Design one flat frame that can serve as either side of a toy vehicle's chassis and, stood on end, as either side of its launcher's tower. A kit takes four, so 200,000 a year.

Datum: front lower corner, x along, z up. As a chassis side it takes 7.5 mm axles at (25, 5), (145, 5), (35, 45) and (55, 45), and pegs or pins at (15, 5), (15, 45), (105, 45), (115, 45), (145, 45) and (145, 35). A 10 mm rod with holes at z 5 and 45 has to plug onto the front end. In the tower that same end plugs into a base with 7.8 mm holes 40 mm apart, and pins sit at (15, 5), (45, 5), (85, 5) and (145, 45).

Pins and pegs are 7.6 mm, 7.96 mm over their ribs. Everything follows a 10 mm grid, 10 mm thick. The charged vehicle weighs 5.1 N, and children press joints together with roughly 35 N. It gets wet.

Every listed point falls on the 10 mm grid, so a regular row of holes covers both jobs and leaves the rest free for other builds. The frame is 150 × 50 mm, with 10 mm bars round an open window. Holes run at 10 mm steps from x 15 to 145 in both rails, and three more in the rear bar include the one at (145, 35).

Two pegs 40 mm apart stand on the front end, with three sockets between them. The rear end has five sockets, so frames can be joined end to end.

At this volume it is injection moulded in ABS. The faces draft 0.6 degrees both ways from a parting line in the middle, so neither side is the wrong way round. A slide at each end forms the sockets, and the front one also the pegs' bores. The two mould halves form the pegs' outsides, whose ribs slope down again at the root and would lock in a slide. The pegs are hollow 13 mm deep, right into the bar, and triangular pockets lighten the webs between holes. That keeps the rails thin enough to cool evenly. The end bars have no such pockets: between each peg's bore and the next socket the front bar is up to 4.7 mm thick, so it cools last, sets the cycle time and may show sink marks.

CAD program (CadQuery, mm):

```python
"""Long frame, lying flat: x as in the brief, y is the brief's z less 25, and z runs through the thickness from its middle."""

from math import radians, tan
import cadquery as cq

PITCH = 10
HALF = PITCH / 2
DRAFT = 0.6
HOLE_D = 7.8
HOLE_LAND, HOLE_FLARE = 2.4, 0.05  # straight to each side of the middle, then drafted
MOUTH_D, MOUTH_DEPTH, SOCKET_MOUTH = 8.5, 0.6, 0.3
LEAD_IN = 0.4
SOCKET_DEPTH = 8
PEG_PLAY = 0.2
RIB_GRIP, GRIP_RIB_WIDTH, GRIP_RIB_RAMP = 0.16, 0.6, 0.8  # only their ribs grip; the thin tube of a peg or pin springs between its three
PEG_D, PEG_LENGTH, PEG_BORE = HOLE_D - PEG_PLAY, 5, 5.6
CORE_OUT = [(0, 1.6), (1.6, 3.95), (-1.6, 3.95)]  # the triangle between two holes
CORE_OUT_DEPTH = 7
FRAME_WIDTH = 5 * PITCH
RAIL_Y = FRAME_WIDTH / 2 - HALF
LONG_FRAME = 15 * PITCH
SLOPE = tan(radians(DRAFT))


def grid(length):
    """The hole positions along a bar."""
    return list(range(int(HALF), int(length), PITCH))


ACROSS = [x - FRAME_WIDTH / 2 for x in grid(FRAME_WIDTH)]


def end_places(x, ys, way):
    plane = cq.Plane(origin=(x, 0, 0), xDir=(0, 1, 0), normal=(way, 0, 0))
    return cq.Workplane(plane).pushPoints([(y, 0) for y in ys])


def copies(shape, places):
    """One copy of a shape at each point of a workplane."""
    solid = shape.val()
    return places.eachpoint(lambda loc: solid.moved(loc), useLocalCoordinates=True)


def turned(profile, angle=360):
    """A (radius, z) profile revolved about z."""
    return cq.Workplane("XZ").polyline(profile).close().revolve(angle, (0, 0), (0, 1))


def hole_end(face, land):
    """The (radius, z) profile of a hole from the end of its land out through its mouth."""
    r, floor = HOLE_D / 2, face - MOUTH_DEPTH
    return [(r, land), (r + HOLE_FLARE, floor), (MOUTH_D / 2 - HOLE_FLARE, floor), (MOUTH_D / 2, face), (0, face)]


def through_hole():
    upper = hole_end(HALF, HOLE_LAND)
    return turned(upper + [(r, -z) for r, z in upper[::-1]])


def socket(depth=SOCKET_DEPTH):
    r = HOLE_D / 2
    return turned([
        (0, -depth),
        (r, -depth),
        (r, -SOCKET_MOUTH - LEAD_IN / 2),
        (r + LEAD_IN / 4, -SOCKET_MOUTH),
        (MOUTH_D / 2, -SOCKET_MOUTH),
        (MOUTH_D / 2, LEAD_IN),
        (0, LEAD_IN),
    ])


def peg_rib(low, high):
    """A rib that stands on the peg's round face, with sloping flanks and ramped ends."""
    crest = (HOLE_D + RIB_GRIP) / 2
    foot = PEG_D / 2 - 2 * HOLE_FLARE
    ridge_line = crest + GRIP_RIB_WIDTH / 2
    flanks = (
        cq.Workplane("XY")
        .polyline([(ridge_line, 0), (ridge_line - 1, 1), (ridge_line - 1, -1)])
        .close()
        .extrude(2 * PITCH, both=True)
    )
    return (
        turned([(foot, low), (crest, low + GRIP_RIB_RAMP), (crest, high - GRIP_RIB_RAMP), (foot, high)], 90)
        .rotate((0, 0, 0), (0, 0, 1), -45)
        .intersect(flanks)
    )


def peg():
    r = PEG_D / 2
    body = turned([(0, -LEAD_IN), (r, -LEAD_IN), (r, PEG_LENGTH - LEAD_IN), (r - LEAD_IN, PEG_LENGTH), (0, PEG_LENGTH)])
    rib = peg_rib(0, PEG_LENGTH - LEAD_IN)
    for a in range(0, 360, 120):
        body = body.union(rib.rotate((0, 0, 0), (0, 0, 1), a))
    return body


def peg_bore(cored):
    r = PEG_BORE / 2
    return turned([(0, PEG_LENGTH - cored), (r - cored * SLOPE, PEG_LENGTH - cored), (r, PEG_LENGTH), (0, PEG_LENGTH)])


def frame(length):
    """One pitch thick, drafted both ways from the parting line in its middle."""
    window = (
        cq.Workplane("XY")
        .rect(length - 2 * PITCH + PITCH * SLOPE, FRAME_WIDTH - 2 * PITCH + PITCH * SLOPE)
        .extrude(HALF, taper=DRAFT)
        .rotate((0, 0, 0), (0, 1, 0), 180)
        .translate((0, 0, HALF))
    )
    return (
        cq.Workplane("XY")
        .rect(length, FRAME_WIDTH)
        .extrude(HALF, taper=DRAFT)
        .cut(window)
        .mirror("XY", union=True)
        .translate((length / 2, 0, 0))
    )


part = frame(LONG_FRAME)

# rail holes, and those across the far end
xs = grid(LONG_FRAME)[1:]
holes = [(x, y) for x in xs for y in (-RAIL_Y, RAIL_Y)] + [(LONG_FRAME - HALF, y) for y in ACROSS[1:-1]]
part = part.cut(copies(through_hole(), cq.Workplane("XY").pushPoints(holes)))

# two triangular pockets in each web between neighbouring holes
webs = [(x + HALF, y) for x in xs[:-1] for y in (-RAIL_Y, RAIL_Y)]
core_out = (
    cq.Workplane("XY")
    .polyline(CORE_OUT)
    .close()
    .extrude(CORE_OUT_DEPTH, taper=DRAFT)
    .rotate((0, 0, 0), (0, 1, 0), 180)
)
for side in (0, 180):
    pocket = core_out.rotate((0, 0, 0), (0, 0, 1), side)
    part = part.cut(copies(pocket, cq.Workplane("XY", origin=(0, 0, HALF)).pushPoints(webs)))

part = part.cut(copies(socket(), end_places(LONG_FRAME, ACROSS, 1)))
part = part.cut(copies(socket(), end_places(0, ACROSS[1:-1], -1)))

part = part.union(copies(peg(), end_places(0, (-RAIL_Y, RAIL_Y), -1)))
part = part.cut(copies(peg_bore(PEG_LENGTH + SOCKET_DEPTH), end_places(0, (-RAIL_Y, RAIL_Y), -1)))

result = part
```
